This part holds a small robot's circuit board on its plastic deck, without screws, and keeps the parts under the board off that deck.

Take the board's centre as datum, x to the rear. The board is 34 mm across. The deck is flat to at least 15.7 mm from the centre.

Under the board hang four resistors, 2.3 mm thick and 6.3 mm long, their ends rounded at 0.6 mm. They lie along y, centred at x = −4.7 and 5.3, y = ±6.7. Their leads run on to holes at y = ±1.6 and ±11.8. Chips 1.2 mm high lie between the two rows. Clipped pins stand out 1 mm at x = −11.6 and 8.4 on the centre line, and in groups from 14.2 mm out.

A finger presses the board down with 15 N, and motors shake the deck. A learner fits it by hand. Quantity: 10,000 a year.

Foam tape with adhesive on both faces is joint and spacer in one, and a steel-rule die cuts it in one stroke.

It is 4 mm thick, which leaves 1.7 mm between the resistors and the deck; 2 mm foam would let them touch. The 28 mm disc stays inside the deck's flat.

One window, 14 × 21 mm with 2.5 mm corners, clears resistors and chips together. It is centred at x = 0.3, midway between the resistor rows. The resistors have 0.85 mm beside them and 0.65 mm at their ends, but only about 0.25 mm at the rounded corners, so the learner has to place the pad with care. The outer leads and the clipped pins simply bed into the foam.

The narrowest web, at the window's rear corners, is 2.2 mm. The remaining 327 mm² carries the 15 N press at 0.05 MPa on average.

The model, in CadQuery:

```python
"""Pad."""

import cadquery as cq

PAD_D = 28
PAD_T = 4
PAD_WINDOW_W, PAD_WINDOW_L, PAD_WINDOW_R = 14, 21, 2.5
RESISTOR_X = (-4.7, 5.3)
PULSER_X = sum(RESISTOR_X) / 2  # the board's own small parts lie between the rows

window = (
    cq.Workplane("XY")
    .center(PULSER_X, 0)
    .rect(PAD_WINDOW_W, PAD_WINDOW_L)
    .extrude(PAD_T)
    .edges("|Z")
    .fillet(PAD_WINDOW_R)
)

pad = cq.Workplane("XY").circle(PAD_D / 2).extrude(PAD_T).cut(window)

result = pad
```
